Rubber tracks carry a one-tonne robot over rubble. Between sprocket and idler, rollers on fixed axles press the lower run of each track to the ground.

Requirements, from the middle of the track and the axle's centre:
- The track's smooth inner face runs 45 mm below the axle.
- Two rows of guide horns stand 18 mm up from that face, between 15 and 36 mm either side of the middle.
- The 30 mm axle is held in frame plates 140 mm apart. A 2 mm thrust washer lies against each plate.
- At each end fit a flanged bronze bush (36 mm outside, 20 mm long, flange 41.2 × 2 mm) and, outside it, a 30 × 42 × 7 mm shaft seal.
- One roller on a stone may carry 5.6 kN, at about 150 rpm.
- Grease comes from the middle of the axle.
- 900 a year.

Stones and grit get between roller and track, so I turn the roller from solid C45, which wears better than mild steel and needs no welding.

Two 90 mm rims run on the smooth bands outside the horns. They begin 40 mm from the middle, 4 mm clear of the horns. Between them the waist drops to 48 mm diameter, which leaves 3 mm over the horns' tips and a 6 mm wall round the bore.

Each rim stands over its bush, so the track's load goes straight through to the axle: 5,600 / (2 × 30 × 20) = 4.7 MPa if both bushes share it.

The length is 135 mm, with 0.5 mm of play at each washer. A 42 mm counterbore, 9 mm deep, takes the bush's flange and then the seal. The 36 mm bore goes right through and holds grease between the bushes.

The part in build123d (millimetres):

```python
"""Roller."""

import math
from build123d import *

PIN = 30
MAIN_PIN = 40
BUSH, BUSH_FLANGE = {PIN: (36, 20), MAIN_PIN: (48, 35)}, (3, 2)  # seat and length; the flange's step and thickness
WHEEL_SEAL = (42, PIN, 7)
ROLLER_R, ROLLER_WAIST, ROLLER_TREAD, ROLLER_L = 45, 24, 40, 135


def outline(points):
    """A face from corners (x, y), rounded corners (x, y, r) and eyes, which go anticlockwise."""
    count, spots = len(points), [Vector(*p[:2]) for p in points]
    radii, runs, edges = [p[2] if len(p) == 4 else 0 for p in points], [], []
    for k in range(count):
        step = spots[(k + 1) % count] - spots[k]
        out = step.normalized().rotate(Axis.Z, -math.degrees(math.acos((radii[k] - radii[(k + 1) % count]) / step.length)))
        runs.append([spots[k] + out * radii[k], spots[(k + 1) % count] + out * radii[(k + 1) % count], out.rotate(Axis.Z, 90)])
    for k, p in enumerate(points):
        before, after = runs[k - 1], runs[k]
        if len(p) == 3 and p[2]:
            back = p[2] * math.tan(math.radians(before[2].get_angle(after[2])) / 2)
            before[1], after[0] = spots[k] - before[2] * back, spots[k] + after[2] * back
        if len(p) > 2 and p[2]:
            edges.append(Edge.make_tangent_arc(before[1], before[2], after[0]))
    face = Face(Wire(edges + [Edge.make_line(a, b) for a, b, _ in runs if (b - a).length > 1e-6]))
    return face if face.normal_at().Z > 0 else -face


def spin(profile, mode=Mode.ADD):
    """Revolves a profile of (radius, z) about Z."""
    revolve(outline(profile).moved(Plane.XZ.location), Axis.Z, mode=mode)


def bush_seats(pin, length, seal=0):
    """The profile of a bore from z = length down to 0, stepped at both ends for a bush's flange and a seal."""
    seat, step = BUSH[pin][0] / 2, BUSH[pin][0] / 2 + BUSH_FLANGE[0]
    end = [(seat, seal + BUSH_FLANGE[1] + 0.8), (seat + 0.8, seal + BUSH_FLANGE[1]), (step, seal + BUSH_FLANGE[1]), (step, 0.5), (step + 0.5, 0)]
    return [(r, length - z) for r, z in end[::-1]] + end


end = ROLLER_L / 2
half = [(ROLLER_WAIST, ROLLER_TREAD), (ROLLER_R, ROLLER_TREAD), (ROLLER_R, end - 2), (ROLLER_R - 2, end)]
with BuildPart() as roller:
    spin([(r, -z) for r, z in half[::-1]] + half + [(r, z - end) for r, z in bush_seats(PIN, ROLLER_L, WHEEL_SEAL[2])])

result = roller.part
```
